This member runs front to back between two corner posts of a bench machine's cabinet, at floor, deck and roof level.

- The posts are 40 x 40 mm profile with 8 mm slots, and stand 720 mm apart, face to face.
- At each end one M8 bolt comes out of the post's slot, on the member's centre line. It is tightened with a key through the post.
- Deck, floor, roof and side panels are screwed to its faces with M5, at places that differ by level.
- Outer faces flush with the posts.
- Worst load: 200 N down at mid-length.
- Indoor use.
- 360 a year.

Panels want M5 fixings on different faces at different levels, so slots along all four sides beat drilled holes: one piece then serves every level. I use the posts' own 40 x 40 profile in 6063-T6, sawn to 720 mm and anodised, and the faces come out flush.

The profile has a 6.8 mm core bore, which is the tapping size for M8. Each end is tapped 18 mm deep, more than twice the bolt's diameter, and needs no other machining. The end faces set the distance between the posts, so the saw cut must be square.

The section's second moment is about 109,000 mm⁴. With 200 N at the middle and free ends it sags 200 x 720³ / (48 x 69,000 x 109,000) = 0.2 mm, at a stress of about 7 MPa. A larger profile would gain nothing here.

The model, in build123d:

```python
"""Side rail."""

from collections import namedtuple
from build123d import *

WAYS = {"+X": (1, 0, 0), "-X": (-1, 0, 0), "+Y": (0, 1, 0), "-Y": (0, -1, 0), "+Z": (0, 0, 1), "-Z": (0, 0, -1)}
PITCH = {3: 0.5, 4: 0.7, 5: 0.8, 6: 1, 8: 1.25}  # ISO coarse threads
CORE = {3: 2.5, 4: 3.3, 5: 4.2, 6: 5, 8: 6.8}
RUN_OUT = 2.5  # pitches of core hole under a blind thread
REAM_STOCK, REAM_ROOM = 0.2, 0.6  # left for the reamer, and drilled beyond it
LEAD_IN = 0.4
HIGH = (Align.CENTER, Align.CENTER, Align.MAX)
Holes = namedtuple("Holes", "kind way spots d depth through head sink", defaults=(True, 0, 0))  # way: the face they open to


def tapped(size, way, spots, depth, through=False):
    return Holes("tapped", way, spots, size, depth, through)


def mouths(holes):
    return [Plane(spot, z_dir=WAYS[holes.way]).location for spot in holes.spots]


def cut_holes(table):
    """Cuts a table of holes into the part being built."""
    for holes in table.values():
        with Locations(*mouths(holes)):
            Cylinder(holes.d / 2, holes.depth, align=HIGH, mode=Mode.SUBTRACT)
            if holes.kind == "tapped" and not holes.through:
                Cylinder(CORE[holes.d] / 2, holes.depth + RUN_OUT * PITCH[holes.d], align=HIGH, mode=Mode.SUBTRACT)
            if holes.kind in ("reamed", "bored"):
                Cone(holes.d / 2, holes.d / 2 + LEAD_IN, LEAD_IN, align=HIGH, mode=Mode.SUBTRACT)
            if holes.kind == "reamed" and not holes.through:
                Cylinder((holes.d - REAM_STOCK) / 2, holes.depth + REAM_ROOM, align=HIGH, mode=Mode.SUBTRACT)
            if holes.kind == "countersunk":
                Cone(holes.d / 2, holes.head / 2, (holes.head - holes.d) / 2, align=HIGH, mode=Mode.SUBTRACT)
            elif holes.head:
                Cylinder(holes.head / 2, holes.sink, align=HIGH, mode=Mode.SUBTRACT)


def both_sides(half):
    """An outline from its right half."""
    return [*half, *[(-u, v) for u, v in reversed(half)]]


INNER_D = 720
PROFILE, PROFILE_R = 40, 3  # 40 x 40 profile with 8 mm slots
SLOT_W, SLOT_LIP, SLOT_DEEP, SLOT_ROOM, SLOT_SIDE = 8.2, 4.5, 12.2, 20.5, 3.5
PROFILE_VOID, PROFILE_WALL = 5.6, 2.2


def rail_holes(length):
    return {"start": tapped(8, "-Z", [(0, 0, -length / 2)], 18), "end": tapped(8, "+Z", [(0, 0, length / 2)], 18)}


def slot_outline(size, width, lip_t, deep, room, side):
    half, lip = size / 2, size / 2 - lip_t
    floor, knee = half - deep, lip - side
    return both_sides([(width / 2, half), (width / 2, lip), (room / 2, lip), (room / 2, knee), (room / 2 - knee + floor, floor)])[::-1]


def profile_section():
    with BuildSketch() as section:
        RectangleRounded(PROFILE, PROFILE, PROFILE_R)
        with PolarLocations(0, 4):
            Polygon(*slot_outline(PROFILE, SLOT_W, SLOT_LIP, SLOT_DEEP, SLOT_ROOM, SLOT_SIDE), align=None, mode=Mode.SUBTRACT)
        with GridLocations(*[PROFILE - 2 * PROFILE_WALL - PROFILE_VOID] * 2, 2, 2):
            RectangleRounded(PROFILE_VOID, PROFILE_VOID, 1, mode=Mode.SUBTRACT)
        Circle(CORE[8] / 2, mode=Mode.SUBTRACT)
    return section.sketch


length = INNER_D

with BuildPart() as rail:
    extrude(profile_section(), amount=length / 2, both=True)
    cut_holes(rail_holes(length))

result = rail.part
```
